- Underside of a soup maker's lid: closes the jug and keeps soup from the motor. z=0 at jug rim, x toward handle.
- Jug mouth: radius 76; soup up to z=-88.
- Rim seal: bore radius 65.8, 5.8 high, lip at z=-7.
- Motor nose: 17 mm, ends z=-100.9. Below it, a 7x16x7 lip seal, 16.2 over its rubber.
- Motor mount: radius 34 at its foot, widening to 35.6 at z=-12, 64.2 above that; three screws, radius 28.5, 30°/150°/270°, z=-96.5.
- Thermistor bush: 7 mm, (0, 19.5).
- Foam probe: 3 mm, x=-58, tip z=-70, O-ring 3x1.5.
- Power plug: 26x15, x=109; two 2.2 mm tapping screws at x=92/126, y=0, seat z=8. Handle's guide mouth: 10x12.3, x=132.5.
- Latch buttons: 28 wide, x=109, stopping at y=±11.
- Upper cover: ten screws, seats at z=10; six at radius 73 (20°, 90°, 160°, 200°, 270°, 340°), four at x=85/132, y=±13.5.
- Silicone bungs, 6.8 mm, shut the six wells over the soup. Sponge gasket under the upper cover: radius 77.2 to 80.4, 2 mm thick, squeezed to 1.3.
- 100 °C; latch pull about 100 N.
- 150,000 yearly.

Soup, foam or steam reaches most of it, so it is food-grade PP, injection moulded with 2.4 mm walls in the pod.

The pod tapers from radius 40 to 38 and hangs to z=-110. One hub in its floor is bored 15.8 mm for the lip seal, 0.4 mm tight, and 17.1 mm for the motor's nose. Seal and shaft therefore share a centre, and the nose keeps the seal from backing out.

Two slides form the rim seal's groove, 2.7 mm deep and 6 mm high. Four ribs of radius 75.6 centre the plug with 0.4 mm to spare. A hollow stem carries the probe down to the foam.

The tail's tongue narrows to 4 mm at its tip, so it finds the guide mouth from 4 mm to either side. Notches in the tail's floor end the buttons' travel. The upper cover's screws enter from below, in wells.

CAD program (CadQuery, mm):

```python
"""Lower cover. Here z=0 lies 235 below the jug's rim, so the brief's z is this z less 235."""

from math import cos, radians, sin, tan
import cadquery as cq

WALL = 2.2
DRAFT = 0.55  # ribs and bosses
PILOT, CLEAR, BOSS_D, WELL_D = 2.45, 3.2, 6.2, 6.2  # for 2.9 tapping screws
SMALL_PILOT = 1.8
SMALL_BOSS_D = 5
RIM_Z = 235
HALF_W = 24
COUPLER_X = 109
COUPLER_L = 26
PLUG_HALF = 7.5
PLUG_EAR_X = 17
PLUG_EAR_Z = 243
TONGUE_X, TONGUE_L, TONGUE_W, TONGUE_KNEE_Z, TONGUE_Z = 132.5, 8, 12, 220.5, 212.5  # it catches 4 to each side, and is in line before the pins arrive
LID_R, FLANGE_Z, COVER_Z = 80.5, 237, 238.3
PLUG_R, PLUG_Z, POD_R, POD_FOOT_R, POD_Z, POD_BLEND, LOWER_WALL = 68.5, 209, 40, 38, 125, 13, 2.4
NECK_R = 69.7
GROOVE_R = 67
GROOVE_Z = 225
GROOVE_H = 6
CENTRING_R, CENTRING_ANGLES = 75.6, (30, 120, 210, 300)
PROBE_X = -58
STEM_Z = 168
PROBE_SEAT_Z = 214
O_RING_DEPTH = 1.9
SENSOR_AT = (0, 19.5)
SENSOR_D = 7
SENSOR_SEAT_Z = 131
COVER_PITCH_R, COVER_ANGLES = 73, (20, 90, 160, 200, 270, 340)
TAIL_SCREWS = [(x, y) for x in (85, 132) for y in (-13.5, 13.5)]  # they take the latch's pull into the upper cover
WEIR_Z = 243
COVER_HEAD_Z = 242.8
SPACER_Z = 245
TOP_Z = 272
TAIL_ROWS = [(11, 142.5, TOP_Z + 0.1, 28), (21, 137.5, TOP_Z + 0.1, 24), (HALF_W, 131, 265, 16)]  # y, rear, top, corner radius
BUTTON_W = 28
BUTTON_BACK = 14
BUTTON_TRAVEL = 3
SEAL_H = 7
SEAL_Z = 126.8
SEAL_MOUTH_D = 13.5
SEAL_SEAT_D, HUB_TOP = 15.8, 138  # 0.4 tight on the seal's rubber skin of 16.2, as the hot hub swells by 0.2
MOTOR_Z = 141
NOSE_D, NOSE_Z = 17, SEAL_Z + SEAL_H + 0.3  # the motor's bearing nose stands in the hub and keeps the seal down
MOUNT_T = 2.5
MOUNT_PITCH_R = 28.5
MOUNT_ANGLES = (30, 150, 270)
MOUNT_Z = MOTOR_Z - MOUNT_T


def polar(r, angles):
    return [(r * cos(radians(a)), r * sin(radians(a))) for a in angles]


COVER_SCREWS = polar(COVER_PITCH_R, COVER_ANGLES) + TAIL_SCREWS
PLUG_SCREWS = [(COUPLER_X + side * PLUG_EAR_X, 0) for side in (-1, 1)]


def at(points, body):
    """A copy of the body at each point."""
    return cq.Workplane("XY").pushPoints(points).eachpoint(lambda loc: body.val().moved(loc))


def spun(*corners):
    """An (r, z) profile revolved about z."""
    return cq.Workplane("XZ").polyline(corners).close().revolve(360, (0, 0), (0, 1))


def peg(d, tip, root, draft=0):
    """A round on z, d across at its tip and widening by the draft toward its root."""
    return spun((0, tip), (d / 2, tip), (d / 2 + abs(root - tip) * tan(radians(draft)), root), (0, root))


def pilot(d, mouth, floor):
    """A cored hole, d across at its mouth."""
    return peg(d - 2 * abs(floor - mouth) * tan(radians(DRAFT)), floor, mouth, DRAFT)


def rib(length, width, tip, root, draft=DRAFT):
    """A plate on z, length x width at its tip and widening by the draft toward its root."""
    grow = 2 * abs(root - tip) * tan(radians(draft))
    return (
        cq.Workplane("XY", origin=(0, 0, tip))
        .rect(length, width)
        .workplane(offset=root - tip)
        .rect(length + grow, width + grow)
        .loft(ruled=True)
    )


def pod_form(inset):
    """Plug and pod of the lower cover, or the room inside them."""
    floor, step, plug = POD_Z + inset, PLUG_Z + inset, PLUG_R - 1.5 * inset
    foot, shoulder, corner = (POD_FOOT_R - inset, floor), (POD_R - inset, step), (plug - 0.4, step)
    section = cq.Sketch().polygon([(0, floor), foot, shoulder, corner, (plug, FLANGE_Z), (0, FLANGE_Z), (0, floor)])
    for point, radius in ((foot, POD_BLEND - inset), (shoulder, 2 + inset), (corner, 5 - inset)):
        section = section.reset().vertices(cq.selectors.NearestToPointSelector((*point, 0))).fillet(radius)
    return cq.Workplane("XZ").placeSketch(section.reset()).revolve(360, (0, 0), (0, 1))


def neck_room():
    """The room widens above the rim seal's groove."""
    return peg(2 * (NECK_R - LOWER_WALL), GROOVE_Z + GROOVE_H + WALL, FLANGE_Z, 1)


def tongue_form(inset):
    """The tongue under the tail, or the room inside it."""
    length, width = TONGUE_L - 2 * inset, TONGUE_W - 2 * inset
    sections = [
        cq.Sketch().rect(*size).vertices().fillet(0.6).reset().moved(cq.Location(cq.Vector(0, 0, z)))
        for z, size in ((COVER_Z, (length, width)), (TONGUE_KNEE_Z, (length - 0.4, width - 0.4)), (TONGUE_Z + 2 * inset, (3 - 0.7 * inset, 4)))
    ]
    return cq.Workplane("XY", origin=(TONGUE_X, 0, 0)).placeSketch(*sections).loft(ruled=True)


floor, step = POD_Z + LOWER_WALL, PLUG_Z + LOWER_WALL
edge = [(60, HALF_W), *[(rear, y) for y, rear, _, _ in TAIL_ROWS[::-1]]]
cover = (
    cq.Workplane("XY", origin=(0, 0, RIM_Z))
    .polyline(edge + [(x, -y) for x, y in edge[::-1]])
    .close()
    .extrude(COVER_Z - RIM_Z)
    .cut(peg(2 * LID_R, RIM_Z, COVER_Z))
    .union(peg(2 * LID_R, RIM_Z, FLANGE_Z))
    .union(pod_form(0))
    .union(tongue_form(0))
)
cover = cover.union(
    spun((0, GROOVE_Z - 3), (PLUG_R - 0.5, GROOVE_Z - 3), (NECK_R - 0.15, GROOVE_Z - 1.5), (NECK_R, FLANGE_Z), (0, FLANGE_Z))
)  # the groove's shoulders
centring_rib = rib(7.8, 2.6, GROOVE_Z + GROOVE_H + 0.3, RIM_Z, 2)
cover = cover.union(
    cq.Workplane("XY")
    .polarArray(CENTRING_R - 4, CENTRING_ANGLES[0], 360, len(CENTRING_ANGLES))
    .eachpoint(lambda loc: centring_rib.val().moved(loc))
)
cover = cover.cut(pod_form(LOWER_WALL)).cut(neck_room()).cut(tongue_form(2))
cover = cover.cut(
    spun((GROOVE_R, GROOVE_Z + 0.1), (NECK_R + 0.1, GROOVE_Z), (NECK_R + 0.1, GROOVE_Z + GROOVE_H), (GROOVE_R, GROOVE_Z + GROOVE_H - 0.1))
)

# one hub holds the lip seal, behind a lead-in of 20 degrees, and the motor's nose
cover = cover.union(peg(NOSE_D + 4, HUB_TOP, floor, DRAFT)).cut(
    spun(
        (0, POD_Z),
        (SEAL_MOUTH_D / 2, POD_Z),
        (SEAL_MOUTH_D / 2, SEAL_Z),
        (SEAL_SEAT_D / 2, SEAL_Z),
        (SEAL_SEAT_D / 2 + 0.06, NOSE_Z - 1),
        (NOSE_D / 2 + 0.05, NOSE_Z + 0.6),
        (NOSE_D / 2 + 0.08, HUB_TOP - 0.5),
        (NOSE_D / 2 + 0.5, HUB_TOP),
        (0, HUB_TOP),
    )
)

sensor = [SENSOR_AT]
cover = cover.union(at(sensor, peg(SENSOR_D + 3.6, SENSOR_SEAT_Z, floor - 1, DRAFT)))
cover = cover.cut(at(sensor, peg(SENSOR_D - 0.5, POD_Z, SENSOR_SEAT_Z, DRAFT)))

mounts = polar(MOUNT_PITCH_R, MOUNT_ANGLES)
cover = cover.union(at(mounts, peg(BOSS_D, MOUNT_Z, floor, DRAFT)))
cover = cover.cut(at(mounts, pilot(PILOT, MOUNT_Z, floor + 1)))

probe = [(PROBE_X, 0)]
for body in (peg(6, STEM_Z, PLUG_Z, 1.3), peg(7.6, PLUG_Z - 3, PLUG_Z, 20), peg(9, PROBE_SEAT_Z, step)):
    cover = cover.union(at(probe, body))
for body in (peg(3.2, STEM_Z, PROBE_SEAT_Z, 0.5), peg(5.4, PROBE_SEAT_Z - O_RING_DEPTH, PROBE_SEAT_Z)):
    cover = cover.cut(at(probe, body))

cover = cover.union(at(PLUG_SCREWS, peg(SMALL_BOSS_D, PLUG_EAR_Z, COVER_Z, DRAFT)))
cover = cover.cut(at(PLUG_SCREWS, pilot(SMALL_PILOT, PLUG_EAR_Z, COVER_Z - 1)))

weir = spun((LID_R + 0.4, COVER_Z), (LID_R + 2.1, COVER_Z), (LID_R + 2, WEIR_Z), (LID_R + 0.5, WEIR_Z))
cover = cover.union(weir.intersect(rib(20, 42, WEIR_Z, COVER_Z, 1).translate((LID_R, 0, 0))))

cover = cover.union(at(COVER_SCREWS, peg(WELL_D + 1.8, SPACER_Z, FLANGE_Z, DRAFT)))
cover = cover.cut(at(COVER_SCREWS, pilot(WELL_D - 0.2, RIM_Z, COVER_HEAD_Z)))
cover = cover.cut(at(COVER_SCREWS, peg(CLEAR + 0.2, COVER_HEAD_Z, SPACER_Z)))

cover = cover.cut(
    cq.Workplane("XY", origin=(COUPLER_X, 0, RIM_Z))
    .rect(COUPLER_L + 0.4, 2 * PLUG_HALF + 0.4)
    .rarray(1, 2 * (BUTTON_BACK - BUTTON_TRAVEL + 10), 1, 2)  # the buttons' notches end their travel
    .rect(BUTTON_W + 0.4, 20)
    .extrude(COVER_Z - RIM_Z)
)

result = cover
```
